Two guide pins stand in the fibre ferrule of an optical port and must not slide out when a cable is unplugged. This part locks them from behind. The pins are 0.7 thick, 2.3 either side of the ferrule's centre; right behind its 7.0 x 3.0 collar each has a neck 0.4 thick and 0.3 long. Between them a row of fibres, each 0.24 thick and together 2.99 wide, leaves on the centre line. It goes on after pins and fibres are in place, from below. A plastic seat 7.2 wide then encloses collar and keeper, with its floor 1.5 below the centre line and 0.25 to 0.28 of depth left behind the collar. The plug presses the ferrule back onto it with 12 N. The need is 50,000 a year.

The neck is only 0.3 long, so the keeper is a flat plate, blanked from 0.25 stainless 304 strip and tumbled.

Three slots open upward, so it slides on from below over necks and fibres. The outer two are 0.45 wide: they pass the 0.4 neck and hold the 0.7 pin by 0.125 on each side. They are also wider than the strip is thick, which keeps the punches sturdy. The middle slot, 3.2 wide, clears the fibre row and goes 0.5 below it. At 6.9 x 3.0 the plate reaches nearly to the collar's edges, and its lower edge stands on the seat's floor, so it can't drop off the pins.

The part in CadQuery (millimetres):

```python
"""Pin keeper."""

import cadquery as cq

PIN_PITCH = 4.6
KEEPER_W, KEEPER_H, KEEPER_T, KEEPER_SLOT, KEEPER_GAP = 6.9, 3.0, 0.25, 0.45, 3.2


def keeper_slots():
    """The keeper's slots, open at the top: x, width and the height of the floor."""
    return [(-PIN_PITCH / 2, KEEPER_SLOT, -KEEPER_SLOT / 2), (0, KEEPER_GAP, -0.5), (PIN_PITCH / 2, KEEPER_SLOT, -KEEPER_SLOT / 2)]


keeper = cq.Workplane("XY").rect(KEEPER_W, KEEPER_H).extrude(KEEPER_T).edges("|Z").fillet(0.3)
for x, w, floor in keeper_slots():
    slot = (
        cq.Workplane("XY")
        .center(x, floor + KEEPER_H / 2)
        .rect(w, KEEPER_H)
        .extrude(KEEPER_T)
        .edges("|Z")
        .fillet(0.2)
    )
    keeper = keeper.cut(slot)

result = keeper
```
